- Seals a robot's connector console to its base, and seals each line that passes between them.
- Datum: the centre of a flat pad on the base, 260 × 72 mm with 8 mm corners.
- The console's wall is to end 4 mm from the pad.
- Four M6 screws cross the joint at ±115 and ±22 mm; an M8 earth screw crosses at the centre.
- Both walls have two round ports of 46 mm, at 55 mm left and right of centre.
- Left port: five lines of 12 mm and one of 10 mm. Right port: four of 8 mm.
- The lines are threaded before their plugs go on. They do not move in use.
- Wood dust, water jets to IP65, traces of gear oil.
- 300 a year.

Ten lines need ten seals, and separate glands would not fit in two 46 mm ports. One flat sheet can seal both the joint and the lines.

I choose NBR, as it stands gear oil. It is 5 mm thick, so the 4 mm gap squeezes it by a fifth and seals the joint. The holes are closed all round, since the lines are threaded before their plugs go on.

The lines pass through the open ports, where no wall squeezes the rubber. Holes of the lines' own diameters would not seal them to IP65, as a line slightly under size would leave a gap. So each hole is 1 mm smaller than its line: 11 mm for 12, 9 mm for 10 and 7 mm for 8. The rubber stretches by 9 to 14% round each line and grips it; a line 0.5 mm under size is still 0.5 mm larger than its hole.

The six large lines sit on a circle of 14.5 mm radius, 60° apart. That leaves 2.5 mm of rubber between 12 mm lines, and as much to the port's edge. The four small ones lie on an arc in the lower part of their port, with about 4 mm between them.

The outline follows the pad. Screw holes are 6.6 mm and the earth screw's is 9 mm. Laser cutting makes all this from sheet without a die, which 300 pieces would hardly repay.

CAD program (OpenSCAD, mm):

```openscad
// Motor port gasket.

$fn = 96;

EPS = 0.01;

PORT_Y = 55;
BASE_PORT_SCREWS = [230, 44];
BASE_PORT_SCREW_D = 6.6;  // M6 clearance
BASE_PORT_PAD = [260, 72];
BASE_PORT_PAD_R = 8;
PORT_GASKET_T = 5;
LEAD_GRIP = 1;  // each lead's hole is this much smaller than the lead, so that the rubber grips it
POWER_LEADS_R = 14.5;
POWER_LEADS_D = [12, 12, 10, 12, 12, 12];
POWER_LEADS = [for (k = [0:5]) [polar(POWER_LEADS_R, 90 - 60 * k), POWER_LEADS_D[k]]];
SIGNAL_LEADS = [for (k = [0:3]) [polar(15, 200 + 47 * k, 0, -1), 8]];
EARTH_D = 9;  // M8 clearance

function polar(r, angle, x = 0, y = 0) = [x + r * cos(angle), y + r * sin(angle)];

module oblong(size, r) {
    offset(r = r)
        square([size[0] - 2 * r, size[1] - 2 * r], center = true);
}

module hole(at, d) {
    translate([at[0], at[1], -EPS])
        cylinder(h = PORT_GASKET_T + 2 * EPS, d = d);
}

module lead_holes(leads) {
    for (lead = leads)
        hole(lead[0], lead[1] - LEAD_GRIP);
}

difference() {
    linear_extrude(height = PORT_GASKET_T)
        oblong(BASE_PORT_PAD, BASE_PORT_PAD_R);

    translate([-PORT_Y, 0, 0])
        lead_holes(POWER_LEADS);
    translate([PORT_Y, 0, 0])
        lead_holes(SIGNAL_LEADS);

    hole([0, 0], EARTH_D);

    for (i = [-1, 1], j = [-1, 1])
        hole([i * BASE_PORT_SCREWS[0] / 2, j * BASE_PORT_SCREWS[1] / 2], BASE_PORT_SCREW_D);
}
```
